Design the lower half of the rear wall of a pump robot's cage. It locates the pump and lets water in around it. Heights are from the ground, sides from the centre plane.

- The pump's barrel, 276 mm in diameter, passes through at height 275. It is lowered in from above, and a separate upper wall closes over it from height 275.
- The wall is joined permanently to the rear edges of two steel frames, which lie 256 to 268 mm out on each side and start at height 96. The floor ends just ahead of it, with its underside at height 104 and its top at 108.
- Two pump straps each need one M10 bolt here, 166 mm out at height 238, pulling with 0.3 kN.
- Two steel lugs, 76 mm wide, are joined permanently to the rear face 226 mm out, from height 263 to 275.
- The pump pushes sideways with up to 1.8 kN.
- Nothing thicker than 30 mm may pass.
- Muddy water; 60 a year.

This is a flat plate with many openings, so it is laser-cut from S235, 536 x 175 mm. Ten millimetres of thickness gives the M10 bolts one diameter of thread without welded nuts, and a firm edge for the barrel.

The top edge has a half circle of 277 mm diameter. That leaves 0.5 mm round the barrel, enough to lower it in while still centring it.

Fourteen slots of 46 x 25 mm fill the corners beside the barrel and stay under the 30 mm limit. They end at height 221.5, which keeps the bolts and the lugs' welds on solid plate.

Under the barrel only 36.5 mm of plate is left. The three slots there are 18 mm high, leaving 10.5 mm above and 8 mm below; 25 mm slots would leave about 6 mm on each side. The two bolt holes are drilled and tapped after cutting.

The part in build123d (millimetres):

```python
"""Lower wall, drawn lying flat: what the names call y, the side from the centre plane, runs along x, and what they call z, the height from the ground, along y."""

from build123d import *

SIDES = (-1, 1)  # left, right
FRAME_Y = 268
WALL_T = 10
WALL_BOTTOM = 100
WALL_HOLE = 277  # close round the barrel's turned seat: it alone centres the pump, and takes the hose's side pull
WALL_SLOT = (46, 25)
WALL_PITCH = (55.5, 40)
LOWER_SLOTS = [(y, z) for y in (166, 222) for z in (133, 171, 209)] + [(108, 133)]
SILL_SLOT, SILL_Z = (46, 18), 117
PUMP_Z = 275
FOOT_Y = 166
FOOT_HOLES = 74


def foot_holes(up):
    return [(s * FOOT_Y, PUMP_Z + up * FOOT_HOLES / 2) for s in SIDES]


with BuildPart() as wall:
    with BuildSketch():
        with Locations((0, (WALL_BOTTOM + PUMP_Z) / 2)):
            Rectangle(2 * FRAME_Y, PUMP_Z - WALL_BOTTOM)
        with Locations((0, PUMP_Z)):
            Circle(WALL_HOLE / 2, mode=Mode.SUBTRACT)
        with Locations(*[(s * y, z) for y, z in LOWER_SLOTS for s in SIDES]):
            SlotOverall(*WALL_SLOT, mode=Mode.SUBTRACT)
        with Locations(*[(k * WALL_PITCH[0], SILL_Z) for k in (-1, 0, 1)]):
            SlotOverall(*SILL_SLOT, mode=Mode.SUBTRACT)
        with Locations(*foot_holes(-1)):
            Circle(10 / 2, mode=Mode.SUBTRACT)
    extrude(amount=WALL_T)

result = wall.part
```
